Twelve identical coils at 5 mm pitch form the three-phase winding of an ironless linear motor, whose magnets alternate every 7.5 mm and leave a 4 mm slot. Across the travel, from x = 0 at the rail's centreline, the potted blade gives the winding x −7 to 19.9 at 3.4 mm thick, resin skin included, then widens to 6 mm at x 21.7 and ends in a fork whose middle stops at x 22.5; the magnets cover x −6.5 to 18.5. Each coil carries 0.8 A rms, and 7.3 A for a second, from a 48 V drive, with four in series a phase, and must fill the slot with as much copper as it can; 4,800 are needed a year.

A coil should span one pole, so its legs are 7.5 mm apart at their middles. With legs 2.5 mm wide, the eye is 5 mm wide, exactly two legs. One leg of each neighbour fills it, and no slot length in the middle of the pack is wasted.

The legs are 3 mm high. End turns must cross those of the neighbours, so at the tip they are pressed to 1.5 mm and spread to 5 mm, which keeps the same 7.5 mm² of section. At the root there is less length, so they rise to 2.6 mm into one arm of the fork. Every second coil lies upside down and uses the other arm.

I wind 40 turns of self-bonding flat wire, 0.72 × 0.22 mm, which fills 0.84 of the leg; round wire would leave more gaps. A hot die forms the ends and bakes the coil. One shape serves all twelve places.

The part in OpenSCAD (millimetres):

```openscad
// Coil. The room that a coil fills.

$fn = 96;

POLE_PITCH = 7.5;
BLADE_T = 3.4;
ROOT = [[19.9, BLADE_T / 2], [21.7, 3], [23.6, 2.2], [22.5, 0]];  // half the outline of the blade's fork: x, and height above the blade's middle plane
COIL_LEG = POLE_PITCH / 3;
COIL_T = 3;
EYE_R = 0.3;
COIL_W = POLE_PITCH + COIL_LEG;
COIL_TIP = -6.8;
COIL_ROOT = 22;
EYE_TIP = -1.8;
EYE_ROOT = 18;
COIL_RISE = [21.6, 2.6];

half = COIL_T / 2;
legs = [EYE_TIP + EYE_R, EYE_ROOT - EYE_R];

// rounded rectangle from x0 to x1, centred on the x axis
module rounded_rectangle(x0, x1, width, r) {
    offset(r = r)
        translate([x0 + r, -width / 2 + r])
            square([x1 - x0 - 2 * r, width - 2 * r]);
}

module coil() {
    intersection() {
        linear_extrude(height = 2 * COIL_T, center = true)
            difference() {
                rounded_rectangle(COIL_TIP, COIL_ROOT, COIL_W, COIL_LEG);
                rounded_rectangle(EYE_TIP, EYE_ROOT, COIL_W - 2 * COIL_LEG, EYE_R);
            }
        // seen from the side
        rotate([90, 0, 0])
            linear_extrude(height = 2 * COIL_W, center = true)
                polygon([
                    [COIL_TIP, 0], [legs[0], 0], [legs[0], -half], [legs[1], -half], [legs[1], 0], [COIL_ROOT, 0],
                    [COIL_ROOT, COIL_RISE[1]], COIL_RISE, [ROOT[0][0], half], [COIL_TIP, half]
                ]);
    }
}

coil();
```
